In a wafer grinder's spindle this sleeve holds the motor's stator and carries 0.8 kW of its heat into 3 L/min of water at 20 °C and up to 4 bar. It stands in a steel housing of 180 mm bore, between two end faces 284 mm apart; from the lower face, the stator, 160.1 mm across, reaches from 59 to 219 mm with windings of 150 mm beyond both ends, a bearing retainer of 158 mm with its screws fills the first 11 mm, water enters at 71 mm and leaves on the opposite side at 207 mm, and leak holes open at 36 and 242 mm. A 5 mm pin stands 6 mm out of the lower face at 84 mm radius, a quarter turn anticlockwise from the water's inlet as seen from above, against a peak torque of 36 N m; no water may reach the windings, and 40 are needed a year.

The stator shrinks into a 160 mm bore and rests on a 2 mm step at 59 mm, so its heat passes straight into the sleeve. Five channels, 26 mm wide, cover its whole length and leave a 5 mm wall. Milled flats let the water over the ribs on alternate sides, so it must flow round the stator in each channel before it rises.

Two O-ring grooves at each end lie either side of a leak hole. What passes the first ring shows outside before it can pass the second.

The outside is 0.12 mm smaller than the housing, since the shrunk stator swells it by about 0.07 mm. The length of 283.7 mm leaves 0.3 mm; 40 K of warming takes about 0.2 mm. At the pin, 36 N m makes 430 N, or 14 MPa on 5 × 6 mm.

Stainless 304 doesn't rust in the water. It conducts poorly, but 5 mm costs only 3 to 4 K. Tube is turned, and the lands and the stator's seat are ground.

CAD program (CadQuery, mm):

```python
"""Cooling jacket. z = 0 lies 8 mm under the lower end face, on which it stands; the water enters at +x."""

import cadquery as cq

WHEEL_Z = 1025
WHEEL_H = 26
FLANGE_H = 24
CAP_H = 36
NOSE_H = 100
SEGMENT_H = 5
FLANGE_Z = WHEEL_Z + SEGMENT_H + WHEEL_H
SHAFT_Z = FLANGE_Z + FLANGE_H
NOSE_Z = SHAFT_Z + 2 + CAP_H
HEAD_Z = NOSE_Z + NOSE_H
HEAD_H = 300
HUB_SPIGOT = 60
RETAINER = (158, 7)
SEAT_FIT = 0.015
ROTOR_FIT = 0.06
PAIR_SEAT = 0.004
ROTOR_STEP = 0.5
SPIGOT_FIT = 0.02
JACKET_FIT = 0.12  # the jacket's play in its housing; the shrunk stator swells it by 0.07
WHEEL_SHAFT = [(HUB_SPIGOT - SPIGOT_FIT, 8, 2), (125, 38, 0), (106, 6, 2), (90 + PAIR_SEAT, 85, 2), (90, 19, 4), (84, 57, 2),
               (70 + ROTOR_FIT, 80, 2), (70 - ROTOR_STEP + ROTOR_FIT, 82, 2), (60, 75, 2), (50 + SEAT_FIT, 20.5, 2), (50, 15.5, 3)]  # with the width of each undercut
JACKET_D = 180
STATOR_D = 160
SPIGOT_H = 8
STACK_Z = SHAFT_Z + sum(step[1] for step in WHEEL_SHAFT[1:6])
CHANNELS, CHANNEL_W, CHANNEL_D, JACKET_SEALS = (79, 113, 147, 181, 215), 26, 170, (30, 58, 236, 264)  # heights in the housing
JACKET_PIN, JACKET_FLAT = (0, 84), 85.5  # the pin takes the motor's torque; the water crosses the ribs over flats


def drilled(point, diameter, depth):
    """A blind hole drilled upward from a point; it ends in the drill's point."""
    return (
        cq.Workplane("XZ", origin=point)
        .polyline([(0, 0), (diameter / 2, 0), (diameter / 2, depth), (0, depth + 0.3 * diameter)])
        .close()
        .revolve(360, (0, 0), (0, 1))
    )


def stepped(steps, start=0, lead=0):
    """A stepped round; lead chamfers both ends, and flares them if it is negative."""
    points, z = [], start
    for diameter, length in steps:
        points += [(diameter / 2, z), (diameter / 2, z + length)]
        z += length
    if lead:
        low, high = points[0][0], points[-1][0]
        points = [(low - lead, start), (low, start + abs(lead)), *points[1:-1], (high, z - abs(lead)), (high - lead, z)]
    return cq.Workplane("XZ").polyline([(0, start), *points, (0, z)]).close().revolve(360, (0, 0), (0, 1))


def band(inner, outer, z, height):
    """A ring or a groove between two diameters."""
    return cq.Workplane("XY", origin=(0, 0, z)).circle(outer / 2).circle(inner / 2).extrude(height)


length, shoulder, relief = HEAD_H - 2 * SPIGOT_H - 0.3, STACK_Z - HEAD_Z - SPIGOT_H, 2 * RETAINER[1]  # it has room to grow under the upper end face
jacket = (
    stepped([(JACKET_D - JACKET_FIT, length)], SPIGOT_H, lead=1)
    .cut(stepped([(RETAINER[0] + 1, relief), (STATOR_D - 4, shoulder - relief), (STATOR_D, length - shoulder)], SPIGOT_H, lead=-1))
    .cut(drilled((*JACKET_PIN, SPIGOT_H), 5.2, 8))
)
for z in CHANNELS:
    jacket = jacket.cut(band(CHANNEL_D, JACKET_D, z - CHANNEL_W / 2, CHANNEL_W))
for k, (low, high) in enumerate(zip(CHANNELS, CHANNELS[1:])):  # the water crosses the ribs on alternate sides
    side = 1 if k % 2 else -1
    flat = cq.Workplane("XY").box(JACKET_D - JACKET_FLAT, JACKET_D, high - low)
    jacket = jacket.cut(flat.translate((side * (JACKET_D + JACKET_FLAT) / 2, 0, (low + high) / 2)))
for z in JACKET_SEALS:
    jacket = jacket.cut(band(JACKET_D - 5, JACKET_D, z - 2, 4))

result = jacket
```
